This board carries the whole circuit of a 125 g maze robot and is also its only frame; five are needed a year. Take the point under the middle of the axle as datum, x forward: two 34 x 6.5 mm wheels turn 11 mm above the board's top, with their middles at y ±40.75, each motor mount needs M2.5 screws at x ±9.6, y ±17.5 and 2 mm dowels at x 0, y ±12 and ±29, a battery holder takes 2.2 mm screws at x -19.5 and -12 and hooks under the tail edge at x -34.5, a skid has a 3 mm stem at x 66.8, and a controller has two rows of 20 pins, 15.24 mm apart, about x 37.4, while the other leaded parts follow the circuit's placement list. Nothing may lie more than 74 mm from the datum, and the nose meets walls with 50 N.

The frame has to be stiff, flat and insulating, so it is 1.6 mm FR4, etched, drilled and routed to shape.

The nose is a half circle of 46 mm radius centred at x 24. Its tip reaches 70 mm, inside the 74 mm limit, and it has no corner to catch on a wall. The board is 92 mm wide against 88 mm over the tyres, so walls meet the board first.

Each wheel stands in a cut-out from x -18 to 16 that reaches in to y 35. At the board's height the tyre is only 26 mm long, which leaves at least 3 mm at each end and 2.5 mm beside it. The inner corners have a 1 mm radius for the router.

Screw holes are 2.9 mm, for easy assembly. Dowel holes are 2.1 mm, because they alone set the axle square. The holder's screws get 2.4 mm holes, and the skid's stem a 3 mm one.

The part in FreeCAD (millimetres):

```python
"""Chassis board."""

import math

import FreeCAD as App
import Part
from FreeCAD import Vector

RIGHT, LEFT = -1, 1
BOARD_T = 1.6
BOARD_W = 92
NOSE_X = 24  # centre of the round nose
TAIL_X = -34.5
BAY_REAR, BAY_FRONT, BAY_Y, BAY_R = -18, 16, 35, 1  # cut-outs for the wheels
SKID_X = 66.8
SKID_HOLE = 3
XH_PITCH, XH_HOLE = 2.5, 1
PH_PITCH, PH_HOLE = 2, 0.8
XH_AT = (-16.5, 20.75)  # the left one mirrors the right
SUPPLY_AT = (-11.5, -7.5)  # a short lead runs from here up to the battery's plug
POLES = dict(zip(("PACK", "TAP", "GND"), (PH_PITCH, 0, -PH_PITCH)))  # plus, the cells' tap, minus: their y in every PH plug and socket, keys toward +x
SCREW_X = 9.6
SCREW_Y = 17.5
SCREW_CLEAR = 2.9
DOWELS_Y = (12, 29)
DOWEL_CLEAR = 2.1
HOLDER_SCREWS = (-19.5, -12)
TAPPING_CLEAR = 2.4
PITCH = 2.54
PIN_HOLE = 1
PILL_X = 37.4
PILL_ROWS = 15.24
PILL_WAYS = 20
GYRO_X, GYRO_WAYS = 8.7, 8  # two stacked sockets, which stand empty; wired for a gyro module
LED_HOLE = 0.9
LED_BACK = 2.4
SIDE_AIM = 72
EMITTERS = [(x, side * y, side * aim) for x, y, aim in ((39, 32.2, 0), (61.4, 11, SIDE_AIM)) for side in (RIGHT, LEFT)]
RECEIVERS = [(x, side * y, side * aim) for x, y, aim in ((37.2, 38.8, 0), (56, 15.5, SIDE_AIM)) for side in (RIGHT, LEFT)]
BUZZER_AT = (18.3, -20.5)
BUZZER_PINS = 7.6
RESISTORS = [(26.5, -37.3, 180), (23.1, 38.8, 0)]
RESISTOR_SPAN = 5.08
RESISTOR_HOLE = 1.1
SWITCH_AT = (-25.8, -38.7)
SWITCH_PITCH = 2.5
SWITCH_ROW = 5.4
SWITCH_HOLE = 0.9
TRANSISTORS = [(20.2, 33, 90), (57.5, 0.5, 90)]
TO92_PITCH = 1.27
TO92_HOLE = 0.75
AXIALS = [(52.2, -4.8, 0), (52.6, 5.5, 0)]
AXIAL_SPAN = 5.08
AXIAL_HOLE = 0.8


def row(ways, pitch):
    return [(k - (ways - 1) / 2) * pitch for k in range(ways)]


def polar(radius, angle):
    return radius * math.cos(math.radians(angle)), radius * math.sin(math.radians(angle))


def spread(x, y, angle, points):
    """Points of a part that stands at x, y, turned by angle."""
    c, s = polar(1, angle)
    return [(x + u * c - v * s, y + u * s + v * c) for u, v in points]


SENSOR_LEADS = [(-LED_BACK, v) for v in row(2, PITCH)]
LEADED = {
    "A1": ((PILL_X, 0, 0), [(u, v) for u in row(2, PILL_ROWS) for v in row(PILL_WAYS, PITCH)], PIN_HOLE),
    "J1": ((*SUPPLY_AT, 180), [(0, v) for v in POLES.values()], PH_HOLE),
    "J2": ((XH_AT[0], RIGHT * XH_AT[1], 0), [(0, v) for v in row(6, XH_PITCH)], XH_HOLE),
    "J3": ((XH_AT[0], LEFT * XH_AT[1], 180), [(0, v) for v in row(6, XH_PITCH)], XH_HOLE),
    "J4": ((GYRO_X, 0, 0), [(0, v) for v in row(GYRO_WAYS, PITCH)], PIN_HOLE),
    "SW1": ((*SWITCH_AT, 0), [(u, v) for v in row(2, SWITCH_ROW) for u in row(3, SWITCH_PITCH)], SWITCH_HOLE),
    "BZ1": ((*BUZZER_AT, 0), [(0, v) for v in row(2, BUZZER_PINS)], PIN_HOLE),
    **{f"D{k + 1}": (place, SENSOR_LEADS, LED_HOLE) for k, place in enumerate(EMITTERS)},
    **{f"Q{k + 1}": (place, SENSOR_LEADS, LED_HOLE) for k, place in enumerate(RECEIVERS)},
    **{f"Q{k + 5}": (place, [(u, 0) for u in row(3, TO92_PITCH)], TO92_HOLE) for k, place in enumerate(TRANSISTORS)},
    **{f"R{k + 1}": (place, [(0, 0), (RESISTOR_SPAN, 0)], RESISTOR_HOLE) for k, place in enumerate(RESISTORS)},
    **{f"R{k + 3}": (place, [(0, 0), (AXIAL_SPAN, 0)], AXIAL_HOLE) for k, place in enumerate(AXIALS)},
}
MOUNT_HOLES = [(x, side * SCREW_Y) for side in (RIGHT, LEFT) for x in (SCREW_X, -SCREW_X)]
DOWEL_HOLES = [(0, side * y) for side in (RIGHT, LEFT) for y in DOWELS_Y]
PLAIN_HOLES = ([(at, SCREW_CLEAR) for at in MOUNT_HOLES] + [(at, DOWEL_CLEAR) for at in DOWEL_HOLES]
               + [((x, 0), TAPPING_CLEAR) for x in HOLDER_SCREWS] + [((SKID_X, 0), SKID_HOLE)])


def board_outline():
    half = BOARD_W / 2
    sides = Part.makePolygon([Vector(NOSE_X, half, 0), Vector(TAIL_X, half, 0),
                              Vector(TAIL_X, -half, 0), Vector(NOSE_X, -half, 0)])
    nose = Part.Arc(Vector(NOSE_X, -half, 0), Vector(NOSE_X + half, 0, 0), Vector(NOSE_X, half, 0))
    return Part.Face(Part.Wire(sides.Edges + [nose.toShape()]))


def wheel_bay(side):
    half = BOARD_W / 2
    depth = half - BAY_Y
    bay = Part.makeBox(BAY_FRONT - BAY_REAR, 2 * depth, BOARD_T + 2, Vector(BAY_REAR, side * half - depth, -1))
    upright = [e for e in bay.Edges if e.BoundBox.ZLength > BOARD_T]
    return bay.makeFillet(BAY_R, upright)


def drill(x, y, hole):
    return Part.makeCylinder(hole / 2, BOARD_T + 2, Vector(x, y, -1))


board = board_outline().extrude(Vector(0, 0, BOARD_T))
cuts = [wheel_bay(side) for side in (RIGHT, LEFT)]
for place, leads, hole in LEADED.values():
    cuts += [drill(x, y, hole) for x, y in spread(*place, leads)]
for place, hole in PLAIN_HOLES:
    cuts.append(drill(*place, hole))

result = board.cut(cuts)
Part.show(result)
```
